- Holds one lead battery down in a rover that drives over rough ground.
- Datum: the battery's centre, at floor level.
- Battery: 172 mm along the rover, 330 mm across, 215 mm high, 30 kg. Its terminals are 24 mm square posts, 50 mm to one side of the crosswise centreline, under 30 mm rubber boots. From one boot a battery cable 11 mm thick runs across the middle of the lid, its underside 7.5 mm above the lid.
- A rail 12 mm high lies on the floor at each end of the battery, with an M8 thread 192 mm from the centre. The hull's wall is at 246 mm.
- A soft pad on the lid is to be squeezed to 3.5 mm.
- Load: 600 N upward, beyond the battery's own weight.
- Closed hull, some acid vapour.
- 40 a year. Batteries are changed from above.

One strap over the middle leaves both terminals free: at 40 mm wide it passes 15 mm from their boots. I fold it from 3 mm 5052, with a foot at each end for one M8 screw, so once the cables are off, two screws driven from above free the battery.

The underside lies 206.5 mm over the rails. With their 12 mm that makes 218.5 mm from the floor, which sets the pad's 3.5 mm without any adjustment. The legs stand 4 mm off the battery, so they don't rub.

Without a sleeve, the cable can rub. The strap's top is 221.5 mm from the floor and the cable's underside 222.5 mm, and 1 mm is too little on rough ground: an edge that wears through the insulation puts battery voltage on the strap and the hull. So I've asked the harness's designer for a rubber sleeve with a 2 mm wall on the cable, from its boot to 20 mm past the strap. The wall is 1 mm more than the gap, so the cable is lifted by about 1 mm and rests on the strap with rubber between. I have the strap's edges deburred, so they don't cut the sleeve. The strap doesn't go into use without it.

Each foot takes 300 N. From the screw to the middle of the leg is 21.5 mm, and at the screw the 9 mm hole leaves 31 mm of the width: 300 × 21.5 / (31 × 3² / 6) = 139 MPa, under the sheet's yield of about 190 MPa. Four folds, two 9 mm holes and the deburring are all the work.

The part in build123d (millimetres):

```python
"""Battery strap. z = 0 is the top of the rails, 12 mm above the floor; x runs along the rover."""

import math
from functools import cache
from build123d import *

CLEAR = {3: 3.4, 4: 4.5, 5: 5.5, 6: 6.6, 8: 9, 10: 11, 12: 13}
SKIN_T = 3
PAD_T = 12
BEND_R = {2: 2, 3: 4, 4: 5, 5: 5}
BATTERY = (172, 330, 215)
STRAP_SCREW_Y = 192
STRAP_W = 40
STRAP_GAP = 3.5


def mirrored(points):
    return [(-p[0], *p[1:]) for p in reversed(points)]


def symmetric(points):
    return [*points, *mirrored(points)]


def heading(a, b):
    return (Vector(*b[:2]) - Vector(*a[:2])).normalized()


def left_of(way):
    return Vector(-way.Y, way.X)


def turn(a, b, c):
    """The angle in radians by which the line a, b, c turns left at b."""
    u, v = heading(a, b), heading(b, c)
    return math.atan2(u.cross(v).Z, u.dot(v))


def neighbours(points):
    return zip([points[-1], *points[:-1]], points, [*points[1:], points[0]])


def shifted(a, b, c, distance):
    """The corner b, when both its sides move to the left."""
    p = Vector(*b[:2]) + left_of(heading(a, b)) * distance - heading(a, b) * (distance * math.tan(turn(a, b, c) / 2))
    return (p.X, p.Y)


def row(a, b, n, first, last, aside=0):
    """n places from a to b, set in from both ends and moved to the left."""
    way, length = heading(a, b), math.dist(a[:2], b[:2])
    steps = [first + (length - first - last) * k / max(n - 1, 1) for k in range(n)]
    return [tuple(Vector(*a[:2]) + way * s + left_of(way) * aside)[:2] for s in steps]


def outline(points):
    """A face through the points; a third number rounds that corner."""
    ends, edges = [], []
    for a, b, c in neighbours(points):
        at, radius, angle = Vector(*b[:2]), b[2] if len(b) > 2 else 0, turn(a, b, c)
        reach = radius * math.tan(abs(angle) / 2)
        ends.append((at - heading(a, b) * reach, at + heading(b, c) * reach, heading(a, b)))
    for (start, end, way), (following, _, _) in zip(ends, [*ends[1:], ends[0]]):
        if (end - start).length > 1e-6:
            edges.append(Edge.make_tangent_arc(start, way, end))
        if (following - end).length > 1e-6:
            edges.append(Edge.make_line(end, following))
    face = Face(Wire(edges))
    return face if face.normal_at().Z > 0 else -face


def bent(line, t):
    """The section of a bent sheet: one face on the line, the thickness to its left. A third number is a bend's own inside radius."""
    near, far = [line[0]], [row(line[0], line[1], 1, 0, 0, t)[0]]
    for a, b, c in zip(line, line[1:], line[2:]):
        radius, left = b[2] if len(b) > 2 else BEND_R[t], turn(a, b, c) > 0
        near.append((*b[:2], radius + t * left))
        far.append((*shifted(a, b, c, t), radius + t * (not left)))
    return outline([*near, line[-1], row(line[-1], line[-2], 1, 0, 0, -t)[0], *far[::-1]])


def facing(point, way, x_way=None):
    return Location(Plane(Vector(point), x_dir=x_way, z_dir=way))


def holes(points, way, d, depth):
    """Holes that open toward way."""
    with Locations(*[facing(p, way) for p in points]):
        Cylinder(d / 2, depth, align=(Align.CENTER, Align.CENTER, Align.MAX), mode=Mode.SUBTRACT)


Z = Vector(0, 0, 1)


@cache
def make_battery_strap():
    inner, top = BATTERY[1] / 2 + BEND_R[SKIN_T], BATTERY[2] - PAD_T + STRAP_GAP
    line = symmetric([(-STRAP_SCREW_Y - 14, 0), (-inner, 0), (-inner, top)])
    with BuildPart() as part:
        extrude(Plane.YZ * bent(line, SKIN_T), STRAP_W / 2, both=True)
        holes([(0, s * STRAP_SCREW_Y, SKIN_T) for s in (-1, 1)], Z, CLEAR[8], SKIN_T)
    return part.part


result = make_battery_strap()
```
